- Foot under a right-hand post of a turntable cabinet. It spreads the load, and holds the cabinet to a concrete floor.
- Datum: the post's centre. X points right; Y points into the cabinet.
- Post: 100 x 100 mm tube, welded on top all round; its inside must be able to breathe.
- The cabinet's outer face is at Y = -50, with panels above, so floor holes must be drilled in front of it.
- Floor: two M16 anchors for each foot.
- Levelling: one M12 x 70 screw with a lock nut, worked from above.
- Load: 3.0 kN down, which may rest on the levelling screw alone; about 0.4 kN sideways per anchor.
- The same piece, turned over, serves the rear post.
- 20 a year.

The anchors and the levelling screw must be reached with the cabinet standing, so the plate runs forward from the post. It is 220 x 230 mm, from Y = -170 to +60, with 10 mm corners.

Two 18 mm anchor holes lie at Y = -140, which is 90 mm in front of the cabinet's face and leaves room for a drill. The M12 thread is at (52, -105).

Standing on that screw alone, the plate bends at the post's face: 3,000 N x 55 mm = 165,000 N mm. The screw is 18 mm from the plate's edge, so the load spreads over only about 73 mm of width there: 165,000 / (73 x 20² / 6) = 34 MPa. The 20 mm also gives the M12 thread a long hold.

S235 plate is laser-cut, then drilled and tapped. A third 18 mm hole, under the post, vents the tube. All holes go straight through, so the plate works either way up.

The model, in CadQuery:

```python
"""Right foot."""

import cadquery as cq

FOOT_W, FOOT_L, FOOT_T, FOOT_R = 220, 230, 20, 10
FOOT_SHIFT = (-40, -55)  # from the post: every foot stands out to the left
ANCHORS, ANCHOR_D = [(-120, -140), (0, -140)], 18  # for the M16 floor anchors that take the table's torque
JACK_AT = (52, -105)
JACK_M = 12

foot = (
    cq.Workplane("XY")
    .center(*FOOT_SHIFT)
    .rect(FOOT_W, FOOT_L)
    .extrude(FOOT_T)
    .edges("|Z")
    .fillet(FOOT_R)
    .faces(">Z")
    .workplane(origin=(0, 0, 0))
    .pushPoints([(0, 0), *ANCHORS])  # the one under the post is its vent
    .hole(ANCHOR_D)
    .pushPoints([JACK_AT])
    .hole(JACK_M)
)

result = foot
```
